Each time a contactor closes, its armature strikes a steel core that stands in a plastic base. This part lies between core and base.
- The core's back is flat, 16 x 58 mm. It stands in a pocket that measures 16.3 x 58.3 mm at the floor.
- With the contactor pressed home, 2 mm is left between the floor and the core. Its snaps have 0.2 mm of play, so the part's own push widens this to 2.2 mm.
- The part must keep core and coil, together about 0.3 kg, pressed forward against their stops. It has to take up the moulding tolerances, so that nothing rattles.
- A knock of 10 g towards the panel puts 0.3 × 98 = 29 N on it.
- The two springs that reopen the contactor stand on the coil. While it is open, they push the coil towards the panel with about 3 N in all.
- It has to last 100,000 closings, from −5 °C up to 80 °C beside a warm coil.
- 60,000 are needed a year.

The pad has to be a spring and a buffer in a gap of only 2 mm. A flat piece of EPDM sponge does both, and it is cut from sheet with a steel-rule die, which suits a plain outline.

It is 2.8 mm thick when free, so pressing the contactor home squeezes it by 0.8 / 2.8 = 29 %. Once it has pushed the snaps through their play, 0.6 / 2.8 = 21 % remains. That leaves it pressing even when the gap comes out a few tenths larger. Solid rubber would not go in: the pad's 2.6 cm³ has to fit into a pocket of 1.9 cm³, and only a sponge can give up that volume.

The outline matches the core's back, 16 x 58 mm with 1 mm corners, so the load spreads over about 928 mm². The knock and the springs then put (29 + 3) / 928 = 0.034 MPa on it. The sponge grade must push back with more than that at 21 % squeeze, and keep doing so after 100,000 blows; both are to be tested.

CAD program (OpenSCAD, mm):

```openscad
// Cushion. EPDM sponge, drawn free; squeezed by 21 % in service, it presses core and coil forward against their stops

$fn = 96;

STACK = 16;
CORE_Y = 29;
CUSHION_T = 2.8;
CORNER = 1;

module block(x0, x1, y0, y1, start, end, corner) {
    translate([0, 0, start])
        linear_extrude(end - start)
            offset(r = corner)
                translate([x0 + corner, y0 + corner])
                    square([x1 - x0 - 2 * corner, y1 - y0 - 2 * corner]);
}

block(-STACK / 2, STACK / 2, -CORE_Y, CORE_Y, 0, CUSHION_T, corner = CORNER);
```
